We need a deck to close the top of a small quadcopter's frame, 3,000 a year. Measure from the frame's centre, y forward, z up from the deck's underside.

It rests on four 3.8 mm posts with M2 threads at (±9, 21) and (±10, −24.5). Two upright plates, 2 mm thick and centred at x = ±8.1, send tabs 1.8 mm up into it from y = 25 to 28.4. They also have nibs that start at y = 30.6, and the deck must stay behind those.

A warm video unit may hang below on a 20 mm square of M2 screws, centred. Between the upright plates a flight camera looks forward and tilts up. An antenna lead about 3 mm thick rises at (0, −19). On top, a soft mount carries an action camera that pulls 2.2 N, fixed at the front posts and at (±10, 10). Our mill can't cut carbon or glass-fibre sheet.

The load is light. Put 2.2 N midway between posts 45.5 mm apart and the moment is 25 N mm. Beside the large hole about 8.3 mm of width remains, so a 2 mm plate sees 25 / (8.3 × 2² / 6) = 4.5 MPa. Phenolic laminate carries that, and our mill can cut it.

The front is forked to leave the camera's upward view open, and the rear is forked for the antenna lead. A 7.5 mm hole and three slots let air past the video unit, though the camera mount covers part of the slots.

The tab slots are 2.05 x 3.45 mm, which gives 0.05 mm of play. Both tabs must find their slots at once, so the mouths have 0.5 mm chamfers underneath. These are cut first; then the sheet is turned over, drilled and routed. The front edge ends at y = 30.3, 0.3 mm behind the nibs.

The part in FreeCAD (millimetres):

```python
"""Top plate. Waisted deck, forked in front for the camera and at the rear for the antenna lead."""

import math

import FreeCAD as App
import Part
from FreeCAD import Vector

CLEAR_D = 2.2  # ISO 273, fine
VIDEO_PITCH = 20  # video unit: 20 x 20, M2, stacked on the bottom plate or hung under the top plate
CAMERA_BAY = 14.2  # nano flight camera, 14 wide
FRONT_POST = (9, 21)
REAR_POST = (10, -24.5)
BOTTOM_T = 3
EDGE_BREAK = 0.25  # upper edge of the outline
TOP_T = 2
TOP_NOSE_Y = 30.3
TOP_OUTLINE = [(4.3, 21.2, 1.5), (5.7, TOP_NOSE_Y, 1), (11.1, TOP_NOSE_Y, 1.2), (12, 16, 10), (13.6, 7.6, 3.3), (5.7, 0.9, 3.2),
               (13.7, -8.6, 3.3), (11.5, -19.8, 5), (13.4, -24.9, 2.5), (7.5, -31, 1.2), (6.5, -26, 3), (8, -21, 5), (4.4, -9.6, 1)]
TOP_FORK_CUSP = (0, -13.8, 2.8)
TOP_HOLE_Y, TOP_HOLE_D = -2.9, 7.5
VENT_END_Y = 16  # under the mount
MIDDLE_VENT_Y, MIDDLE_VENT_W = 4, 3
SIDE_VENT_X, SIDE_VENT_Y, SIDE_VENT_W = 5.7, 4.5, 2.3
SIDE_T = 2  # set to each lot of sheet as measured; the slots follow it
UPPER_TAB = (25, 28.4)
TAB_PLAY = 0.05  # of a tab in its slot
UPPER_SLOT_LEAD = 0.5
SLOT_LEAD_R = 0.5  # in the chamfer's corners
RELIEF_D, RELIEF_IN = 1, 0.2  # drilled in each square inside corner
SIDE_X = (CAMERA_BAY + SIDE_T) / 2


def pair(x, y):
    """A place on the left and on the right."""
    return [(-x, y), (x, y)]


FRONT_POSTS, REAR_POSTS = pair(*FRONT_POST), pair(*REAR_POST)
POSTS = FRONT_POSTS + REAR_POSTS


def rounded(corners):
    """The face inside a list of corners."""
    points = [Vector(x, y, 0) for x, y, r in corners]
    arcs = []
    for i, (x, y, r) in enumerate(corners):
        p = points[i]
        back = (points[i - 1] - p).normalize()
        ahead = (points[(i + 1) % len(points)] - p).normalize()
        inward = (back + ahead).normalize()
        half_angle = back.getAngle(ahead) / 2
        reach = r / math.tan(half_angle)
        middle = p + inward * (r / math.sin(half_angle) - r)
        arcs.append((p + back * reach, middle, p + ahead * reach))
    edges = []
    for i, arc in enumerate(arcs):
        edges.append(Part.LineSegment(arcs[i - 1][2], arc[0]).toShape())
        edges.append(Part.Arc(*arc).toShape())
    return Part.Face(Part.Wire(edges))


def both_halves(half):
    """The corners of a right half, then those of the left half on the way back."""
    return half + [(-x, y, r) for x, y, r in reversed(half) if x]


def vent(x, start_y, end_y, width):
    """The room for a round-ended vent along Y."""
    r = width / 2
    low, high = start_y + r, end_y - r
    a, b = Vector(x + r, low, 0), Vector(x + r, high, 0)
    c, d = Vector(x - r, high, 0), Vector(x - r, low, 0)
    outline = Part.Wire([
        Part.LineSegment(a, b).toShape(),
        Part.Arc(b, Vector(x, end_y, 0), c).toShape(),
        Part.LineSegment(c, d).toShape(),
        Part.Arc(d, Vector(x, start_y, 0), a).toShape(),
    ])
    return Part.Face(outline).extrude(Vector(0, 0, TOP_T))


def tab_slot(tab, end_play, lead):
    """The room for a camera plate's tab, on the centre line: a slot with relieved corners, which runs up from its chamfered mouth at Z0."""
    width, length = SIDE_T + TAB_PLAY, tab[1] - tab[0] + end_play
    mid_y = sum(tab) / 2
    slot = Part.makeBox(width, length, BOTTOM_T, Vector(-width / 2, mid_y - length / 2, 0))
    reliefs = [Part.makeCylinder(RELIEF_D / 2, BOTTOM_T, Vector(x, mid_y + y, 0))
               for y in (-length / 2 + RELIEF_IN, length / 2 - RELIEF_IN)
               for x in (-width / 2 + RELIEF_IN, width / 2 - RELIEF_IN)]

    # the mouth's straight part stays below Z0
    x, y, r = width / 2 + lead, length / 2 + lead, SLOT_LEAD_R + lead
    mouth = rounded([(-x, mid_y - y, r), (x, mid_y - y, r), (x, mid_y + y, r), (-x, mid_y + y, r)])
    mouth = mouth.translated(Vector(0, 0, -lead)).extrude(Vector(0, 0, 2 * lead))
    mouth = mouth.makeChamfer(lead, [e for e in mouth.Edges if e.CenterOfMass.z > lead - 0.01])
    return slot.multiFuse(reliefs + [mouth]).removeSplitter()


plate = rounded(both_halves(TOP_OUTLINE + [TOP_FORK_CUSP])).extrude(Vector(0, 0, TOP_T))
plate = plate.makeChamfer(EDGE_BREAK, [e for e in plate.Edges if e.CenterOfMass.z > TOP_T - 0.01])

# vents over the video unit
cuts = [Part.makeCylinder(TOP_HOLE_D / 2, TOP_T, Vector(0, TOP_HOLE_Y, 0)),
        vent(0, MIDDLE_VENT_Y, VENT_END_Y, MIDDLE_VENT_W)]
for x in (-SIDE_VENT_X, SIDE_VENT_X):
    cuts.append(vent(x, SIDE_VENT_Y, VENT_END_Y, SIDE_VENT_W))

# video unit's pattern and standoff holes
for x, y in pair(VIDEO_PITCH / 2, -VIDEO_PITCH / 2) + pair(VIDEO_PITCH / 2, VIDEO_PITCH / 2) + POSTS:
    cuts.append(Part.makeCylinder(CLEAR_D / 2, TOP_T, Vector(x, y, 0)))

# the camera plates slip in from below
upper_slot = tab_slot(UPPER_TAB, TAB_PLAY, UPPER_SLOT_LEAD)
for x, y in pair(SIDE_X, 0):
    cuts.append(upper_slot.translated(Vector(x, y, 0)))

for cut in cuts:
    plate = plate.cut(cut)

result = plate.removeSplitter()
Part.show(result)
```
